This housing joins the robot's lower arm to its forearm and holds the drives of J3 and J4. Datum: J3 axis; x backwards, y towards the lower arm, z up.

- J3 reducer: flange on y = 72, spigot 133 × 32 mm, 16 M6 on 146.
- J3 motor: 110 mm square, on y = 16 from the other side; pilot 95, four M8 on 130. Grease must not reach it.
- J4 axis: along x at z = 200. Its reducer's fixed disc, 100 mm, bolts to a face at x = −240 by 12 M5 on 88. Its 124 mm flange turns between x = −297 and −283.
- J4 belt drive: plate at x = −108, pilot 102, six M5 on 114. Its motor, 60 mm square, lies beside the barrel from y = −68 outwards.
- Also carried: on y = 72 two J3 stop pins, 16 mm, 34 mm deep and 104 mm from the J3 axis, the cable cover (six M4) and the harness clamp's riser (two M5); on y = 10 the wire feeder's shelf (three M8); on y = −27 the leads' outlet cap (six M4 on 51); on z = 283 pads for equipment (four M6).

Motor leads must pass inside from the y = 72 side to the motor side. Peak torques are 1,020 N m at J3 and 90 N m at J4. The housing hangs 770 mm from the shoulder, so weight matters. Welding shop; 400 a year.

Each kilogram here costs the shoulder 0.77 × 9.81 = 7.6 N m, so the housing is aluminium A356. Sand casting round cores makes the hollow neck and both drive rooms in one piece, and a pattern suits 400 a year. Seats are milled from five sides.

A cup of 91 mm radius takes J3, and a barrel above it takes J4. The neck between them is hollow and carries the leads. Its two broad walls are 7 mm thick, those along its edges about 11 to 20 mm.

A 22 mm wall round the shaft opening separates motor and reducer. The M8 holes end 18.7 mm deep, so they don't pierce it and let grease through. The opening itself is about 84 mm wide, so grease comes up to the motor's face. An O-ring in the motor's flange seals on the milled seat; the shaft needs a lip seal, so the motor must be ordered with one.

J3's peak puts 1,020/(0.073 × 16) = 870 N of shear on each M6. Friction under a 9 kN preload holds about 1,350 N.

The barrel is 144 mm across at the front and bored to 128 mm there. That gives the turning flange 2 mm all round and leaves 8 mm of wall. J4's bulkhead is 16 mm thick, spot-faced to 14 mm under the screw heads.

CAD program (CadQuery, mm):

```python
"""Elbow housing."""

import math
import cadquery as cq

PITCH = {3: 0.5, 4: 0.7, 5: 0.8, 6: 1, 8: 1.25, 10: 1.5, 12: 1.75, 14: 1.5}  # ISO 261 coarse threads, but M14 is the fine one
TAP_DRILL = {3: 2.5, 4: 3.3, 5: 4.2, 6: 5, 8: 6.8, 10: 8.5, 12: 10.2, 14: 12.5}
CLEAR = {3: 3.4, 4: 4.5, 5: 5.5, 6: 6.6, 8: 9, 10: 11, 12: 13.5}  # ISO 273 medium
STOCK = 3  # machining stock on castings
DRAFT, LEAST_DRAFT = 1.5, 1.1
LEAD_IN = 0.6  # chamfer at the mouth of a seat
PRESS = 0.03  # taken off the seat of a pressed outer ring or pin
ZERO_KEY, SMALL_ZERO_KEY = 8, 6  # at its zero, a setting key drops into a slot on each side of a joint: J1 to J3, and J4 to J6
AXES = {"X": cq.Vector(1, 0, 0), "Y": cq.Vector(0, 1, 0), "Z": cq.Vector(0, 0, 1)}


def ring(circle, count, start=0, at=(0, 0)):
    """Spots evenly spaced on a bolt circle."""
    return [polar(circle / 2, start + 360 * k / count, at) for k in range(count)]


def polar(r, angle, at=(0, 0)):
    return at[0] + r * math.cos(math.radians(angle)), at[1] + r * math.sin(math.radians(angle))


def grid(us, vs):
    return [(u, v) for v in vs for u in us]


def corners(*points):
    """An outline from its corners (u, v, radius), anticlockwise. An outline is a chain of circles (u, v, r), r negative where it is hollow."""
    chain = []
    for before, (u, v, r), after in zip(points[-1:] + points[:-1], points, points[1:] + points[:1]):
        come, go = math.atan2(v - before[1], u - before[0]), math.atan2(after[1] - v, after[0] - u)
        turn = (go - come + math.pi) % math.tau - math.pi
        r = math.copysign(r, turn)
        chain.append((*polar(r / math.cos(turn / 2), math.degrees(come + turn / 2) + 90, (u, v)), r))
    return chain


def oblong(u0, u1, v0, v1, r):
    return corners((u0, v0, r), (u1, v0, r), (u1, v1, r), (u0, v1, r))


def slot(a, b, width):
    return [(*a, width / 2), (*b, width / 2)]


def inset(outline, by):
    return [(u, v, r - by) for u, v, r in outline]


def arcs(outline):
    """Each circle of an outline with the points where the outline comes onto it and leaves it."""
    normals = []
    for a, b in zip(outline, outline[1:] + outline[:1]):
        lean = max(-1, min(1, (a[2] - b[2]) / math.dist(a[:2], b[:2])))
        lean = round(lean) if abs(lean) > 1 - 1e-10 else lean
        normals.append(math.degrees(math.atan2(b[1] - a[1], b[0] - a[0]) - math.acos(lean)))
    spans = []
    for circle, come, go in zip(outline, normals[-1:] + normals[:-1], normals):
        sweep = (go - come) % 360 if circle[2] > 0 else -((come - go) % 360)
        spans.append((circle, *(polar(circle[2], come + sweep * share, circle) for share in (0, 0.5, 1))))
    return spans


def point(axis, level, spot=(0, 0)):
    u, v = spot[:2]
    return {"X": cq.Vector(level, u, v), "Y": cq.Vector(u, level, v), "Z": cq.Vector(u, v, level)}[axis]


def sketch(axis, level, outline):
    """The wire along an outline of arcs and tangents."""
    if len(outline) == 1:
        return cq.Wire.makeCircle(outline[0][2], point(axis, level, outline[0]), AXES[axis])
    spans, edges = arcs(outline), []
    for (_, *on), (_, onward, _, _) in zip(spans, spans[1:] + spans[:1]):
        if math.dist(on[0], on[2]) > 1e-5:
            edges.append(cq.Edge.makeThreePointArc(*(point(axis, level, p) for p in on)))
        if math.dist(on[2], onward) > 1e-5:
            edges.append(cq.Edge.makeLine(point(axis, level, on[2]), point(axis, level, onward)))
    return cq.Wire.assembleEdges(edges)


def slab(axis, outline, start, end):
    face = cq.Face.makeFromWires(sketch(axis, start, outline))
    return cq.Solid.extrudeLinear(face, AXES[axis] * (end - start))


def disc(axis, d, start, end, at=(0, 0)):
    return slab(axis, [(*at[:2], d / 2)], start, end)


def drafted(axis, outline, parting, *ends, draft=DRAFT, edge=0):
    """A body that narrows from its outline at the parting toward each end, where its edge is rounded."""
    halves = []
    for end in ends:
        narrowed = inset(outline, abs(end - parting) * math.tan(math.radians(draft)))
        halves.append(cq.Solid.makeLoft([sketch(axis, parting, outline), sketch(axis, end, narrowed)], True))
    body = cq.Workplane(obj=halves[0])
    for half in halves[1:]:
        body = body.union(half)
    if edge:
        body = body.faces(f"<{axis} or >{axis}").edges().fillet(edge)
    return body


def spun(axis, profile, at=(0, 0)):
    """Revolves a closed profile of (diameter, level) or (diameter, level, radius of that corner) about an axis through at."""
    spots = [point(axis, p[1], (at[0], at[1] + p[0] / 2) if axis == "X" else (at[0] + p[0] / 2, at[1])) for p in profile]
    face = cq.Face.makeFromWires(cq.Wire.makePolygon(spots, close=True))
    for spot, p in zip(spots, profile):
        if len(p) > 2:
            corner = min(face.Vertices(), key=lambda v: (v.Center() - spot).Length)
            face = face.fillet2D(p[2], [corner])
    return cq.Solid.revolve(face, 360, point(axis, 0, at), point(axis, 1, at))


def blended(body, piece, r):
    """Joins a piece to a body and rounds the edges where they meet."""
    before = cq.Compound.makeCompound(body.edges().vals() + piece.edges().vals())

    def is_new(edge):
        spots = [cq.Vertex.makeVertex(*edge.positionAt(t).toTuple()) for t in (0.3, 0.6)]
        return any(before.distance(spot) > 0.01 for spot in spots)

    return body.union(piece).edges().filter(is_new).fillet(r)


def holes(way, level, spots, d, depth, kind="through"):
    """A pattern drilled from one side. Spots are (y, z), (x, z) or (x, y) on a face square to X, Y or Z.
    Kinds: through, flat, tap, tap through, ream, ream through."""
    out = int(way[0] + "1")
    end = depth + 0.01 * ("through" in kind)
    profile = [(0, -0.01), (d, -0.01), (d, end)]
    if kind == "tap":
        drill = TAP_DRILL[d]
        profile += [(drill, end), (drill, end + 2 * PITCH[d]), (0, end + 2 * PITCH[d] + 0.18 * drill)]
    else:
        profile += [(0, end)]
    profile = [(width, level - out * deep) for width, deep in profile]
    return cq.Compound.makeCompound([spun(way[1], profile, spot) for spot in spots])


def bore(way, level, d, depth, at=(0, 0), fit=False):
    """A round seat from its mouth at level."""
    out = int(way[0] + "1")
    top, floor = level + out * 0.01, level - out * depth
    mouth = [(d + 2 * LEAD_IN + 0.02, top), (d, level - out * LEAD_IN)] if fit else [(d, top)]
    return spun(way[1], [(0, top), *mouth, (d, floor), (0, floor)], at)


def flat(way, level, outline, stock=STOCK):
    """A face cut down to level inside an outline."""
    return slab(way[1], outline, level, level + int(way[0] + "1") * (stock + 0.5))


J4_OFFSET = 200
J4_AXIS = (0, J4_OFFSET)
MID_SERVO_PILOT, MID_SERVO_CIRCLE = 95, 130
J3_REDUCER_BODY, J3_REDUCER_BELOW, J3_REDUCER_BOLTS = 133, 32, (146, 16)  # size 42N
J4_REDUCER_OUTPUT, J4_REDUCER_THREADS = 100, (88, 12)  # large bore
J3_STOP_D, J3_STOP_DEPTH = 16, 34
NIPPLE = 6  # DIN 71412 A M6
ROOT_BLEND = 4  # where ribs, lugs and bosses meet their castings
CLAMP_SCREW = 31
J3_FLANGE_Y = 72
CUP_R, CUP_Y, J3_MOTOR_Y, ELBOW_WALL = 91, -18, 16, 7
J3_WALL = 22  # between the motor and the grease
BARREL = (-295, -108)
BARREL_D, BARREL_TAIL_D = 144, 130
NECK_BLEND = 36
NECK = [(0, 0, CUP_R), (-62, 132, -36), (-120, 188, 12), (-256, 172, 22), (-292, 92, -60)]
J4_SEAT_X = -240  # where the J4 reducer stands on its bulkhead
OUTLET, OUTLET_Y = (-132, 81), -27
RIBS_X, RIB_TOP = (-232, -162), J4_OFFSET + 83
J3_STOPS = [polar(104, -90 - angle) for angle in (129, 166)]
SHELF_LUG_Y, SHELF_SCREWS = 10, grid((112,), (-10, 12, 34))
ELBOW_CLAMP = (-180, 110)  # where the clamp's riser is screwed on, so far from J3 that the cables have room to turn beside the folded arm
CLAMP_SCREWS = grid((ELBOW_CLAMP[0] - CLAMP_SCREW, ELBOW_CLAMP[0] + CLAMP_SCREW), ELBOW_CLAMP[1:])
CABLE_PAD = corners((-266, 128, 30), (-200, 106, 40), (-140, 106, 22), (-140, 250, 30), (-266, 250, 30))
CABLE_COVER_SCREWS = [(-257.5, 170), (-236, 241.5), (-170, 241.5), (-148.5, 205), (-148.5, 135), (-235.5, 127)]
J4_ZERO_Y, J4_ZERO_X = 3 - BARREL_D / 2, (-306, -281)  # the keyway across the joint: its floor and its ends
ELBOW_FAR = {
    "reducer and cover face": flat("+Y", J3_FLANGE_Y, oblong(-286, 96, -96, 256, 30)),
    "shelf lug": flat("+Y", SHELF_LUG_Y, oblong(94, 140, -34, 58, 10)),
    "case spigot": bore("+Y", J3_FLANGE_Y, J3_REDUCER_BODY, J3_REDUCER_BELOW + 1, fit=True),
    "case bolts": holes("+Y", J3_FLANGE_Y, ring(*J3_REDUCER_BOLTS), 6, 17, "tap"),
    "stop pins": holes("+Y", J3_FLANGE_Y, J3_STOPS, J3_STOP_D - PRESS, J3_STOP_DEPTH, "ream"),
    "cover screws": holes("+Y", J3_FLANGE_Y, CABLE_COVER_SCREWS, 4, 10, "tap"),
    "clamp screws": holes("+Y", J3_FLANGE_Y, CLAMP_SCREWS, 5, 10.5, "tap"),
    "shelf screws": holes("+Y", SHELF_LUG_Y, SHELF_SCREWS, 8, 22, "tap through"),
    "J3 zero slot": flat("+Y", J3_FLANGE_Y - 12, slot((0, -CUP_R - 4), (0, -CUP_R + 7), ZERO_KEY), stock=12),
}
ELBOW_NEAR = {
    "motor seat": bore("-Y", J3_MOTOR_Y - STOCK, 154, STOCK),
    "outlet face": bore("-Y", OUTLET_Y - STOCK, 72, STOCK, OUTLET),
    "motor pilot": bore("-Y", J3_MOTOR_Y, MID_SERVO_PILOT, 6, fit=True),
    "motor screws": holes("-Y", J3_MOTOR_Y, ring(MID_SERVO_CIRCLE, 4, 45), 8, 15, "tap"),
    "grease inlet": holes("-Y", J3_MOTOR_Y, [polar(62.5, 90)], NIPPLE, J3_WALL + 2, "tap through"),
    "outlet screws": holes("-Y", OUTLET_Y, ring(51, 6, 0, OUTLET), 4, 9, "tap"),
    "J4 zero slot": flat("-Y", J4_ZERO_Y, slot((BARREL[0] - 4, J4_OFFSET), (J4_ZERO_X[1], J4_OFFSET), SMALL_ZERO_KEY)),
}
ELBOW_FRONT = {
    "front face": bore("-X", BARREL[0] - 6, BARREL_D + 6, 6, J4_AXIS),
    "room of the output flange": bore("-X", BARREL[0], 128, 22, J4_AXIS),
    "bulkhead": bore("-X", J4_SEAT_X - 4 - STOCK, 110, STOCK, J4_AXIS),
    "reducer seat": bore("-X", J4_SEAT_X - 4, J4_REDUCER_OUTPUT, 4, J4_AXIS, fit=True),
    "shaft way": bore("-X", J4_SEAT_X, 77, 17, J4_AXIS),
    "reducer screws": holes("-X", J4_SEAT_X, ring(*J4_REDUCER_THREADS, 15, J4_AXIS), CLEAR[5], 17),
}
ELBOW_BEHIND = {
    "rear face": bore("+X", BARREL[1] + 12, BARREL_D, 12, J4_AXIS),
    "gear plate pilot": bore("+X", BARREL[1], 102, 21, J4_AXIS, fit=True),
    "seats of the reducer screws": holes("+X", J4_SEAT_X + 17, ring(*J4_REDUCER_THREADS, 15, J4_AXIS), 10, 3, "flat"),
    "plate screws": holes("+X", BARREL[1], ring(114, 6, 0, J4_AXIS), 5, 11, "tap"),
}
ELBOW_ABOVE = {
    "equipment pads": flat("+Z", RIB_TOP, oblong(RIBS_X[0] - 14, RIBS_X[1] + 14, -52, 52, 10), stock=6),
    "equipment threads": holes("+Z", RIB_TOP, grid(RIBS_X, (-36, 36)), 6, 12, "tap"),
}


def elbow_body():
    front, back = BARREL
    body = cq.Workplane(obj=disc("X", BARREL_TAIL_D, front - 100, back + 100, J4_AXIS))
    body = blended(body, drafted("Y", NECK, 0, CUP_Y, -CUP_Y, draft=1, edge=6.5), NECK_BLEND)
    limits = inset(NECK[:2], -0.4) + [(back - 3, 290, 8), (front + 5, 290, 8), (front + 5, -90, 8)]
    body = (
        body.intersect(drafted("Y", limits, 0, -90, 90, draft=LEAST_DRAFT))
        .union(drafted("Y", NECK, 0, J3_FLANGE_Y + STOCK, draft=1))
        .union(spun("X", [(0, front - 5.5), (BARREL_D, front - 2.5), (BARREL_D, front + 44, 120), (BARREL_TAIL_D - 6, front + 100), (0, front + 100)], J4_AXIS))
    )
    for x in RIBS_X:
        rib = drafted("Z", [(x, -37, 9), (x + 0.5, 0, 10), (x, 37, 9), (x - 0.5, 0, 10)], J4_OFFSET + 40, RIB_TOP + 6, draft=2)
        rib = rib.intersect(drafted("Y", oblong(x - 20, x + 20, J4_OFFSET, RIB_TOP + STOCK + 1, 3), 0, -50, 50))
        body = blended(body, rib, ROOT_BLEND)
    body = body.union(drafted("Y", inset(CABLE_PAD, -1.5), 0, J3_FLANGE_Y + STOCK, draft=1))
    body = body.union(drafted("Y", inset(CABLE_PAD, -1.5), 0, -14, draft=52))
    body = blended(body, drafted("Y", [(*OUTLET, 34)], 0, OUTLET_Y - STOCK, draft=3), ROOT_BLEND)
    return (
        body.union(drafted("Y", oblong(60, 128, -26, 50, 12), 0, -10, SHELF_LUG_Y + STOCK))
        .union(drafted("Y", oblong(J3_STOPS[1][0] - 19, J3_STOPS[1][0] + 19, 62, J3_STOPS[1][1] + 14, 17), 0, -2, J3_FLANGE_Y + STOCK))
    )


def elbow_rooms():
    front, back = BARREL
    hollow = (
        cq.Workplane(obj=slab("Y", corners((-122, 28, 8), (-98, 46, 8), (-106, 76, 12), (-112, 150, 6), (-236, 150, 6), (-228, 132, 20)), CUP_Y + ELBOW_WALL, J3_FLANGE_Y - ELBOW_WALL))
        .union(drafted("Y", inset(CABLE_PAD, 13), 20, J3_FLANGE_Y + 30, draft=1))
        .cut(disc("X", BARREL_TAIL_D + 2, front, back, J4_AXIS))
        .cut(disc("X", BARREL_D - 8, front, J4_SEAT_X + 10, J4_AXIS))
    )
    for spot in CLAMP_SCREWS:
        hollow = hollow.cut(disc("Y", 14, J3_FLANGE_Y - 16, J3_FLANGE_Y, spot))
    return (
        hollow.union(drafted("Y", [(*OUTLET, 19)], 0, -52))
        .union(spun("X", [(0, front - 34), (112, front - 30), (118, front), (115, J4_SEAT_X - 4 - STOCK, 3), (71, J4_SEAT_X - 4 - STOCK), (71, J4_SEAT_X + 16), (114, J4_SEAT_X + 16, 5),
                          (114, back - 28, 6), (97, back - 16), (97, back), (92, back + 30), (0, back + 33)], J4_AXIS))
        .union(drafted("Y", [(0, 0, CUP_R - 8)], CUP_Y, J3_MOTOR_Y - STOCK, CUP_Y - 30, edge=3))
        .union(spun("Y", [(0, -6), (82, -6), (85, J3_MOTOR_Y + J3_WALL), (124, J3_MOTOR_Y + J3_WALL, 3), (127, J3_FLANGE_Y), (123, 102), (0, 102)]))
    )


elbow = elbow_body().cut(elbow_rooms())
for side in (ELBOW_FAR, ELBOW_NEAR, ELBOW_FRONT, ELBOW_BEHIND, ELBOW_ABOVE):
    for feature in side.values():
        elbow = elbow.cut(feature)

result = elbow
```
